Each leg of a walking toy hangs on a link that swings from the toy's side. A child joins and parts both ends without tools.

Heights are in mm from the boss that the link bears on, outward.
- Fixed end: a 3.4 peg on that boss, with two lugs, 5 over all and 1.4 wide, whose undersides are at 3.2. The lugs point 120° from the horizontal; the link swings between 15° and 70°.
- Leg end, 30 mm away: the leg runs between heights 3.4 and 6.4. Its eye has a 3.6 bore and two notches, 5.4 over all and 1.8 wide, along the thigh. The thigh stays 50 to 118° from the link.
- Load: about 9 N along the link when a child holds the foot.
- The same piece must serve on the left and the right.
- Dry, no grease, low friction. The fixed peg and the leg are ABS.

We need 800,000 a year.

Both joints lock by angle. The link's own eye has notches in line with the link, so it passes the fixed lugs only when it lies along them, at least 50° beyond its swing. At the other end it carries a peg whose lugs lie along the link, and the thigh never comes into line with them.

The body is a blade 2 mm thick. A 1 mm hub brings the eye to 3 mm, which leaves 0.2 mm of end play under the lugs and holds the link squarer than the blade alone would. A low collar round the peg keeps the leg off the blade.

Pegs of 3.4 mm in 3.6 mm eyes turn without binding, but dry ABS on ABS is not low friction: its coefficient is about 0.4, roughly twice that of acetal on ABS. So the link is acetal (POM), and both joints run acetal on ABS, at about 0.2 without grease. The 9 N is light work for a blade at least 7.4 mm wide. The outline is the same above and below the link's axis, so one piece fits both sides.

The mould's cavity is sized for acetal's shrinkage of about 2%. Two small windows beside the peg let core pins form the lugs, without slides.

The part in FreeCAD (millimetres):

```python
"""Upper rocker: the link between the toy's side and the leg, in acetal (POM). Sizes are those of the finished piece, before the mould's allowance for shrinkage. z = 0 is the blade's underside, 1.1 above the fixed boss, and z runs outward; x runs from the fixed end to the leg."""

import FreeCAD as App
import Part
from FreeCAD import Vector
from math import acos, atan2, cos, degrees, dist, radians, sin, tan

PLAY = 0.2
END_PLAY = 0.1
LAYER_GAP = 0.3
LEAD, FINE_LEAD = 0.3, 0.15  # lead-in chamfers
EDGE_R = 0.4  # on edges that a hand meets
DRAFT, FINE_DRAFT, SHUT_OFF = 1, 0.6, 3  # the last where the mould's halves shut on each other
UPPER_LENGTH = 30
LAYER_1, BLADE_T, EYE_HUB = 7, 2, 1  # the blade's underside, from the middle of the mechanism behind it; the blade's thickness; the eye's hub toward the fixed boss
EYE_T = 3
PAD_TOP = LAYER_1 - EYE_HUB - END_PLAY
PEG_D, LUG_SPAN, LUG_W, LUG_T = 3.4, 5, 1.4, 1.5
NOTCH_SPAN, NOTCH_W = 5.4, 1.8
WINDOW_X, WINDOW_L, WINDOW_W = 1.45, 1.1, 1.5  # the mould forms the lugs' undersides through these
LINK_NECK = BLADE_T + LAYER_GAP + EYE_T + END_PLAY
PLATE_NECK = LAYER_1 + BLADE_T + END_PLAY
PEG_L = PLATE_NECK - PAD_TOP  # from a thrust face to the lugs, at the fixed end and on the link alike
EYE_D = 7.4
UPPER_HIP_R, UPPER_SIDE_R = 4, 100


def polar(radius, angle, centre=(0, 0)):
    return centre[0] + radius * cos(radians(angle)), centre[1] + radius * sin(radians(angle))


def heading(a, b):
    return degrees(atan2(b[1] - a[1], b[0] - a[0]))


def apex(a, from_a, b, from_b):
    """The point at these distances from a and b, on the left of the line from a to b."""
    base = dist(a, b)
    return polar(from_a, heading(a, b) + degrees(acos((from_a**2 + base**2 - from_b**2) / (2 * from_a * base))), a)


def turned(*profile):
    """A round body from its (radius, z) outline."""
    points = [Vector(r, 0, z) for r, z in profile]
    face = Part.Face(Part.makePolygon(points + points[:1]))
    return face.revolve(Vector(0, 0, 0), Vector(0, 0, 1), 360)


def slope(depth, draft=FINE_DRAFT):
    return abs(depth) * tan(radians(draft))


def bore(d, z0, z1, lead=LEAD):
    """The room of a short hole with a lead-in at both mouths."""
    return turned((0, z0), (d / 2 + lead, z0), (d / 2, z0 + lead), (d / 2, z1 - lead), (d / 2 + lead, z1), (0, z1))


def stud(d, root, tip, draft=0):
    """A peg, d across at its root, with a lead-in at its tip."""
    neck, r = tip - LEAD if tip > root else tip + LEAD, d / 2 - slope(tip - root, draft)
    return turned((0, root), (d / 2, root), (r, neck), (r - LEAD, tip), (0, tip))


def boss(d, root, tip, draft=DRAFT):
    """A drafted boss, d across at its root."""
    return turned((0, root), (d / 2, root), (d / 2 - slope(tip - root, draft), tip), (0, tip))


def keyhole(z0, z1):
    """The room of an eye with its two notches along x."""
    notches = Part.makeBox(NOTCH_SPAN, NOTCH_W, z1 - z0, Vector(-NOTCH_SPAN / 2, -NOTCH_W / 2, z0))
    notches = notches.makeFillet(EDGE_R, [e for e in notches.Edges if e.BoundBox.ZLength > 0.01])
    return bore(PEG_D + PLAY, z0, z1, FINE_LEAD).fuse(notches).removeSplitter()


def key_windows(underside, neck):
    """The two drafted windows beside a key peg, from the piece's underside up to the lugs. Above the thrust face, the three sides that shut on steel lean more."""
    face, lean = neck - PEG_L, slope(PEG_L, SHUT_OFF)
    sections = []
    for z, wider in ((underside, lean + slope(face - underside)), (face, lean), (neck, 0)):
        x, y = WINDOW_X + WINDOW_L + wider, WINDOW_W / 2 + wider
        sections.append(Part.makePolygon([Vector(-x, -y, z), Vector(x, -y, z), Vector(x, y, z), Vector(-x, y, z), Vector(-x, -y, z)]))
    both = Part.makeLoft(sections, True, True)

    # the peg's core, which stays between the windows
    foot = WINDOW_X - slope(neck - underside)
    core = Part.Face(Part.makePolygon([
        Vector(-foot, -WINDOW_W, underside),
        Vector(foot, -WINDOW_W, underside),
        Vector(WINDOW_X, -WINDOW_W, neck),
        Vector(-WINDOW_X, -WINDOW_W, neck),
        Vector(-foot, -WINDOW_W, underside),
    ])).extrude(Vector(0, 2 * WINDOW_W, 0))
    return both.cut(core)


def key_peg(root, neck):
    """A peg that carries two lugs along x above its neck."""
    top = neck + LUG_T
    # a quarter turn keeps the stud's seam off the lugs' ends
    lugs = stud(LUG_SPAN, neck, top).rotated(Vector(0, 0, 0), Vector(0, 0, 1), 90)
    lugs = lugs.common(Part.makeBox(2 * LUG_SPAN, LUG_W, 4 * top, Vector(-LUG_SPAN, -LUG_W / 2, -2 * top)))
    return lugs.fuse(boss(PEG_D + 0.03, root, top, FINE_DRAFT)).removeSplitter()


def link_peg():
    """A key peg on a blade, with a thrust collar that keeps the link on it square."""
    collar = boss(EYE_D - 2 * EDGE_R, BLADE_T, BLADE_T + LAYER_GAP - END_PLAY)
    return collar.fuse(key_peg(BLADE_T, LINK_NECK)).removeSplitter()


def blade_outline(end, r0, r1, left, right):
    """A link from the origin to end, with round ends. Its sides are tangent arcs of these radii, hollow where negative."""
    def side(a, ra, b, rb, radius):
        centre = apex(b, radius - rb, a, radius - ra) if radius > 0 else apex(a, ra - radius, b, rb - radius)
        return [polar(abs(radius), heading(centre, point), centre) for point in (a, (end[0] / 2, end[1] / 2), b)]

    start, way = (0, 0), heading((0, 0), end)
    there, back = side(start, r0, end, r1, left), side(end, r1, start, r0, right)
    arcs = (
        there,
        (there[2], polar(r1, way, end), back[0]),
        back,
        (back[2], polar(-r0, way), there[0]),
    )
    return Part.Face(Part.Wire([Part.Arc(*[Vector(x, y, 0) for x, y in arc]).toShape() for arc in arcs]))


rocker = blade_outline((UPPER_LENGTH, 0), EYE_D / 2, UPPER_HIP_R, UPPER_SIDE_R, UPPER_SIDE_R).extrude(Vector(0, 0, BLADE_T))
rocker = rocker.makeFillet(EDGE_R, [e for e in rocker.Edges if e.BoundBox.ZLength < 0.01])
rocker = rocker.fuse(boss(EYE_D - 2 * EDGE_R - 0.1, 0, -EYE_HUB)).removeSplitter()
rocker = rocker.cut(keyhole(-EYE_HUB, BLADE_T))
hip = Vector(UPPER_LENGTH, 0, 0)
rocker = rocker.fuse(link_peg().translated(hip)).removeSplitter()
rocker = rocker.cut(key_windows(0, LINK_NECK).translated(hip)).removeSplitter()

result = rocker
Part.show(result)
```
